This part closes a servo's gear room, carries its shafts and mounts it by 4.5 mm holes on 49.5 x 10 mm. From its lower face's middle, on the panel (x along, z up), it meets a 40.8 x 20.1 housing, drafted to 40.4 x 19.7 at the joint, with a 38.5 x 17.8 lip inside, 1.2 high, 2 mm screws at ±18, ±7.5 entering 6.4, a 10 x 2.5 bearing on a 6 mm shaft that runs out through the top, at x -10.2, z 9.2 (186 N), a 3.5 x 2 bush at x 0.8, z 9.0 (165 N), a 2 mm pin at x 9.8, to z 10.8, and a 10.8 x 16 label. Gears turn inside, 17.5 mm (x -10.2, to z 6.1), 14.7 (x 0.8, z 6.4 to 8.9) and 15.1 (x 9.8, to 1.1; 10.6 to 6.0; 4.9 to 9.0), a horn above 12.8; a 2 mm pin circling the output at 6 radius, to z 8.1, must stop 100 degrees either side of -x against 253 N; 100,000 yearly.

At 100,000 a year, with seats, tabs and stops in one piece, this is a moulding. PA6-GF30 gives the stiffness that the shafts need. The mould parts under the 2.7 mm tabs, whose holes open to their ends, and a sloping rib stiffens each tab.

Walls are about 1.05 to 1.2 mm, and the roof steps up over each shaft so that it stays thin: 1.0 to 1.2 mm for the most part, 1.6 under the label, 0.8 over the bush and 0.7 over the pin at x 9.8. The bearing sits in a collar, centred by six crush ribs that press 0.03 mm a side, with room left beside its inner ring.

A free-standing stop would bend under 253 N. Each one therefore runs round the 14.7 mm gear into the side wall, with a 1.2 mm core hole against sink marks. The screws form their threads in 1.7 mm pilot holes. The gate stands in the label's recess, so the label hides its drilled dimple.

CAD program (CadQuery, mm):

```python
"""Top case. Gear housing with the mounting tabs. Origin: the middle of its lower face."""

import math
import cadquery as cq

LENGTH, WIDTH, CORNER_R = 40.8, 20.1, 1.0
DRAFT = 0.6
SCREW_X = 18.0
SCREW_Y = 7.5
SHOULDER_H, STEP_H, STEP_IN = 8.9, 9.3, 0.5
EDGE_R, FINE_R, STEEP_DRAFT = 0.25, 0.2, 3
PLATEAU_D, PLATEAU_H = 19.8, 11.2
RIDGE_W, RIDGE_BLEND_R = 18.0, 4.0
PAD_FROM, PAD_TO, PAD_H = 1.7, 14.4, 11.8
PAD_X = (PAD_FROM + PAD_TO) / 2
LABEL_L, LABEL_W, LABEL_R, LABEL_T, LABEL_PLAY = 10.8, 16.0, 0.8, 0.2, 0.2
PIN_CAP_D, END_CAP_D, END_CAP_H = 5.2, 14.0, 11.0
DIMPLE_D, DIMPLE_RIM_H, TOP_GATE = 1.8, 0.1, (6.0, 0)  # the dimple where the sprue stood
COLLAR_D, COLLAR_H, CROWN_D, CROWN_H, SHAFT_HOLE_D = 13.1, 12.0, 11.3, 12.7, 6.3
TAB_SPAN, TAB_T, TAB_BLEND_R = 55.0, 2.7, 0.4
MOUNT_X, MOUNT_Y, MOUNT_D, MOUNT_SLOT = 49.5, 10.0, 4.5, 2.8  # standard servo bay: holes on 49.5 x 10
RIB_T, RIB_ROOT_H, RIB_TIP_H, RIB_NOSE_R = 1.4, 4.7, 3.7, 1.0
WALL = 1.2
TOP_WALL = 1.05
SCREW_HOLE_D = 2.2
PILOT_D = 1.7
TOP_BOSS_R = 1.9
LEAD_IN = 0.2
INSIDE_R = 0.3
CRUSH_RIBS = 6
CRUSH_RIB_D = 0.8
CRUSH = 0.03
STAGE_2 = (0.3, 11, 49, 0.4, 20)
STAGE_3, STAGE_4 = (0.4, 10, 35, 0.15, 25), (0.5, 11, 33, 0.05, 25)


def centres(stage):
    return stage[0] * (stage[1] + stage[2]) / 2


def wheel(stage):
    return stage[0], stage[2], -stage[3], stage[4]


def tip_d(gear):
    module, teeth, shift, _ = gear
    return module * (teeth + 2 + 2 * shift)


OUTPUT_X = -LENGTH / 2 + 10.2
CENTRE_X = OUTPUT_X + centres(STAGE_4)
END_X = CENTRE_X + centres(STAGE_2)
FLOAT = 0.1
WHEEL_B_Z = -0.1
PINION_B_L = 3.0
HAT_H = 6.1
WHEEL_C_Z, WHEEL_C_W = 6.4, 2.5
PINION_B_Z = WHEEL_B_Z + HAT_H
EDGE = 0.15  # lead-in of the sockets for the bush and the end pin
CENTRE_PIN_D = 2.0
END_PIN_D = CENTRE_PIN_D
PIN_TOP = 10.8
PIN_BOSS_D = 3.8
BUSH_D = 3.5
BUSH_L = 2.0
BUSH_Z = WHEEL_C_Z + WHEEL_C_W + FLOAT
PUSH_FIT = 0.02
WHEEL_C_ROOM = tip_d(wheel(STAGE_3)) / 2 + 0.3  # the radius that the stops leave free
OUTPUT_Z = 1.6
OUTPUT_W = 4.5
BEARING = (6, 10, 2.5)
UPPER_BEARING_Z = 9.2
SEAT_PRESS = 0.015  # the upper bearing's seat, which also has crush ribs
RING_T = 0.55
RING_RELIEF = 0.2
STOP_PIN_D = 2.0
STOP_L = 6.0
STOP_T = 6.0
STOP_CORE_D, STOP_CORE_AT = 1.2, (2.4, -2.0)  # along the stop's face, and behind it
TRAVEL = 100
CORNERS = [(sx * SCREW_X, sy * SCREW_Y) for sx in (-1, 1) for sy in (-1, 1)]


def level(z, x=0):
    return cq.Workplane("XY", origin=(x, 0, z))


def lean(height, draft=DRAFT):
    """How far a drafted wall leans in over that height."""
    return height * math.tan(math.radians(draft))


def rounded(length, width, r):
    return cq.Sketch().rect(length, width).vertices().fillet(r)


def outline(inset):
    """The case's plan, drawn in by inset."""
    return rounded(LENGTH - 2 * inset, WIDTH - 2 * inset, max(CORNER_R - inset, 0.5))


def corner_bosses(inset, r, height):
    """The four screw bosses, each run out into its corner as far as inset from the outside."""
    reach = 6
    plan = (
        cq.Sketch()
        .rarray(2 * (SCREW_X - r) + reach, 2 * (SCREW_Y - r) + reach, 2, 2)
        .rect(reach, reach)
        .reset()
        .vertices()
        .fillet(r)
    )
    return (
        level(height).placeSketch(plan).extrude(-height, taper=DRAFT)
        .intersect(level(0).placeSketch(outline(inset)).extrude(height))
    )


def plateau_plan(z, inset):
    """The plateau's round and the ridge behind it at that height, drawn in by inset."""
    r, half_w = PLATEAU_D / 2 - inset, (RIDGE_W - 0.1) / 2 - inset
    end = PAD_FROM + 1 - inset
    reach = PLATEAU_D / 2 + RIDGE_BLEND_R  # from the round's centre to the blend's
    turn = math.asin(((RIDGE_W - 0.1) / 2 + RIDGE_BLEND_R) / reach)
    blend_x = reach * math.cos(turn)
    touch_x, touch_y = r * math.cos(turn), r * math.sin(turn)
    return (
        level(z, OUTPUT_X)
        .moveTo(end - OUTPUT_X, -half_w)
        .lineTo(end - OUTPUT_X, half_w)
        .lineTo(blend_x, half_w)
        .tangentArcPoint((touch_x, touch_y), relative=False)
        .threePointArc((-r, 0), (touch_x, -touch_y))
        .tangentArcPoint((blend_x, -half_w), relative=False)
        .close()
        .val()
    )


def roots_at(part, z):
    """The edges along which something stands on the face at that height."""
    return [
        e
        for f in part.faces("|Z").vals() if abs(f.Center().z - z) < 1e-3
        for wire in f.innerWires()
        for e in wire.Edges()
    ]


def foot_blend(block):
    """A blend at the block's foot, which runs out at the step's edge."""
    part = level(0).placeSketch(outline(-1)).extrude(STEP_H).union(block)
    part = part.newObject(roots_at(part, STEP_H)).fillet(FINE_R)
    return part.intersect(level(SHOULDER_H).placeSketch(outline(STEP_IN + EDGE_R + 0.02)).extrude(1))


def cone(x, y, z, low_r, high_r, height):
    return cq.Solid.makeCone(low_r, high_r, height, cq.Vector(x, y, z), cq.Vector(0, 0, 1))


roof, low_roof = PLATEAU_H - WALL, STEP_H - WALL
_, seat_d, seat_w = BEARING

# walls, shoulder and its fine step
case = level(0).placeSketch(outline(0)).extrude(SHOULDER_H, taper=DRAFT).faces(">Z").edges().fillet(FINE_R)
step = (
    level(SHOULDER_H).placeSketch(outline(STEP_IN)).extrude(STEP_H - SHOULDER_H, taper=DRAFT)
    .faces(">Z").edges().fillet(EDGE_R)
)
case = case.union(step)

# mounting tabs, with holes that open to their ends
mount_holes = (
    level(TAB_T).rarray(MOUNT_X, MOUNT_Y, 2, 2)
    .circle(MOUNT_D / 2 + lean(TAB_T)).extrude(-TAB_T, taper=DRAFT)
)
mount_slots = (
    level(TAB_T).rarray(TAB_SPAN, MOUNT_Y, 2, 2)
    .rect(TAB_SPAN - MOUNT_X, MOUNT_SLOT + 2 * lean(TAB_T)).extrude(-TAB_T, taper=DRAFT)
)
tabs = (
    level(0).placeSketch(rounded(TAB_SPAN, WIDTH, CORNER_R)).extrude(TAB_T, taper=DRAFT)
    .cut(mount_holes)
    .cut(mount_slots)
    .faces(">Z").edges().fillet(FINE_R)
)
case = case.union(tabs)

# a blend at each tab's root
blend = (
    level(0).placeSketch(outline(0)).extrude(2 * TAB_T, taper=DRAFT)
    .union(level(0).placeSketch(outline(-0.6)).extrude(TAB_T))
)
blend = blend.newObject(roots_at(blend, TAB_T)).fillet(TAB_BLEND_R)
blend = blend.intersect(level(TAB_T / 2).box(TAB_SPAN, WIDTH - 2 * EDGE_R, TAB_T, centered=(True, True, False)))
case = case.union(blend)

# a sloping rib on each tab, its back rounded
root, end, foot = LENGTH / 2 - STEP_IN, TAB_SPAN / 2 - FINE_R, TAB_T - 0.5
low_half, high_half = RIB_T / 2 + lean(1, 2), RIB_T / 2 - lean(3, 2)
drafted_sides = (
    cq.Workplane("YZ")
    .polyline([(-low_half, TAB_T - 1), (low_half, TAB_T - 1), (high_half, TAB_T + 3), (-high_half, TAB_T + 3)])
    .close()
    .extrude(TAB_SPAN)
)
ribs = (
    cq.Workplane("XZ", origin=(0, RIB_T, 0))
    .polyline([(root, foot), (end, foot), (end - 0.3, RIB_TIP_H), (root, RIB_ROOT_H)])
    .close()
    .extrude(2 * RIB_T)
    .edges("|Y").edges(">>X[-2]").fillet(RIB_NOSE_R)
    .intersect(drafted_sides)
    .edges()
    .filter(lambda e: abs(e.Center().y) > FINE_R and e.Center().z > foot + 0.1 and e.Center().x > root + 0.1)
    .fillet(FINE_R)
)
case = case.union(ribs).union(ribs.mirror("YZ"))

# round cap over the end gear
end_cap = (
    level(SHOULDER_H, END_X).circle(END_CAP_D / 2).extrude(END_CAP_H - SHOULDER_H, taper=DRAFT)
    .faces(">Z").edges().fillet(EDGE_R)
)
case = case.union(end_cap)
case = case.newObject(roots_at(case, STEP_H)).fillet(FINE_R)

# plateau over the output gear, blended into the ridge behind it
plateau = cq.Workplane(
    obj=cq.Solid.makeLoft(
        [plateau_plan(low_roof, 0), plateau_plan(PLATEAU_H, lean(PLATEAU_H - low_roof))], True
    )
)
plateau = plateau.faces(">Z").edges().fillet(EDGE_R)

# label pad, with the cap over the centre pin
pin_cap = (
    level(SHOULDER_H, CENTRE_X + PIN_CAP_D / 2)
    .slot2D(2 * PIN_CAP_D, PIN_CAP_D).extrude(PAD_H - SHOULDER_H, taper=DRAFT)
)
pad = (
    level(SHOULDER_H, PAD_X).placeSketch(rounded(PAD_TO - PAD_FROM, RIDGE_W, 0.3))
    .extrude(PAD_H - SHOULDER_H, taper=DRAFT)
    .union(pin_cap)
    .faces(">Z").edges().fillet(FINE_R)
)
case = case.union(plateau).union(pad)

# a blend at the foot of each, which runs out at the step's edge
for block in (plateau, pad):
    case = case.union(foot_blend(block))

# recess for the label, which hides the gate
case = case.cut(
    level(PAD_H - LABEL_T, PAD_X)
    .placeSketch(rounded(LABEL_L + LABEL_PLAY, LABEL_W + LABEL_PLAY, LABEL_R))
    .extrude(LABEL_T)
)
dimple_r = DIMPLE_D / 2
dimple = (
    cq.Workplane("XZ", origin=(*TOP_GATE, PAD_H - LABEL_T))
    .polyline([
        (0, 0),
        (dimple_r, 0),
        (dimple_r, -DIMPLE_RIM_H),
        (0, -DIMPLE_RIM_H - dimple_r * math.tan(math.radians(31))),
    ])
    .close()
    .revolve(360, (0, 0, 0), (0, 1, 0))
)
case = case.cut(dimple)

# stepped collar
for d, low, high in ((COLLAR_D, PLATEAU_H, COLLAR_H), (CROWN_D, COLLAR_H, CROWN_H)):
    case = case.union(level(low, OUTPUT_X).circle(d / 2).extrude(high - low, taper=STEEP_DRAFT))
    case = case.newObject([*case.faces(">Z").edges().vals(), *roots_at(case, low)]).fillet(FINE_R)

# gear room
air = (
    level(0).placeSketch(outline(TOP_WALL)).extrude(low_roof, taper=DRAFT)
    .faces(">Z").edges().fillet(INSIDE_R)
)
bay_z, bay_h = low_roof - INSIDE_R, roof - low_roof + INSIDE_R
bay_end = PAD_TO - WALL
air = (
    air
    .union(level(bay_z, OUTPUT_X).circle(PLATEAU_D / 2 - WALL).extrude(bay_h, taper=DRAFT))
    .union(
        level(bay_z, (OUTPUT_X + bay_end) / 2)
        .rect(bay_end - OUTPUT_X, RIDGE_W - 2 * WALL).extrude(bay_h, taper=DRAFT)
    )
    .union(level(bay_z, END_X).circle(END_CAP_D / 2 - WALL).extrude(bay_h, taper=DRAFT))
)

# two stops for the output gear's pin stand in it: each runs round the 14.7 mm gear into the side wall, and is cored against sink marks
stop_z = OUTPUT_Z + OUTPUT_W + 0.3
stop_h = roof - stop_z
stop_from = seat_d / 2 + 0.2
stop_angle = math.radians(180 - TRAVEL)
along = (math.cos(stop_angle), math.sin(stop_angle), 0)
stop_core = (
    cq.Workplane(cq.Plane((OUTPUT_X, 0, stop_z), along, (0, 0, 1)))
    .center(stop_from + STOP_CORE_AT[0], -STOP_PIN_D / 2 + STOP_CORE_AT[1])
    .circle(STOP_CORE_D / 2 + lean(stop_h))
    .extrude(stop_h, taper=DRAFT)
)
stop = (
    cq.Workplane(cq.Plane((OUTPUT_X, 0, roof), along, (0, 0, 1)))
    .center(stop_from + STOP_L / 2, -(STOP_PIN_D + STOP_T) / 2)
    .rect(STOP_L, STOP_T)
    .extrude(-stop_h, taper=DRAFT)
    .cut(stop_core)
    .cut(level(stop_z, CENTRE_X).circle(WHEEL_C_ROOM + lean(stop_h)).extrude(stop_h, taper=DRAFT))
)
air = air.cut(stop).cut(stop.mirror("XZ"))
case = case.cut(air)

# screw bosses
case = case.union(corner_bosses(TOP_WALL / 2, TOP_BOSS_R, low_roof))
for x, y in CORNERS:
    case = case.cut(cone(x, y, 0, PILOT_D / 2 + lean(4), PILOT_D / 2 - lean(4), low_roof))
    case = case.cut(cone(x, y, 0, SCREW_HOLE_D / 2, PILOT_D / 2, 0.4))

# bearing seat, with room beside the inner ring
seat = level(UPPER_BEARING_Z, OUTPUT_X)
seat_r = (seat_d - SEAT_PRESS) / 2
case = (
    case
    .union(cone(OUTPUT_X, 0, UPPER_BEARING_Z, seat_d / 2 + TOP_WALL, seat_d / 2 + WALL, roof - UPPER_BEARING_Z))
    .cut(seat.circle(seat_r).extrude(seat_w, combine=False))
    .cut(cone(OUTPUT_X, 0, UPPER_BEARING_Z, seat_d / 2 + LEAD_IN, seat_r, LEAD_IN))
    .cut(seat.circle(seat_d / 2 - RING_T - 0.2).extrude(seat_w + RING_RELIEF / 2, combine=False))
    .cut(seat.circle(SHAFT_HOLE_D / 2).extrude(CROWN_H, combine=False))
)
crush_ribs = (
    level(UPPER_BEARING_Z + 2 * LEAD_IN, OUTPUT_X)
    .polarArray(seat_d / 2 + CRUSH_RIB_D / 2 - CRUSH, 0, 360, CRUSH_RIBS)
    .circle(CRUSH_RIB_D / 2)
    .extrude(seat_w - 2 * LEAD_IN)
)
case = case.union(crush_ribs)

# sockets for the centre pin's bush and for the end pin
for x, z, d, boss_d, floor in (
        (CENTRE_X, BUSH_Z + FLOAT, BUSH_D, BUSH_D + 2 * WALL, BUSH_Z + BUSH_L),
        (END_X, PINION_B_Z + PINION_B_L + FLOAT, END_PIN_D + PUSH_FIT, PIN_BOSS_D, PIN_TOP + FLOAT)):
    case = (
        case
        .union(cone(x, 0, z, boss_d / 2 - 0.1, boss_d / 2, roof - z))
        .cut(level(z, x).circle(d / 2).extrude(floor - z))
        .cut(cone(x, 0, z, d / 2 + EDGE, d / 2, EDGE))
    )

result = case
```
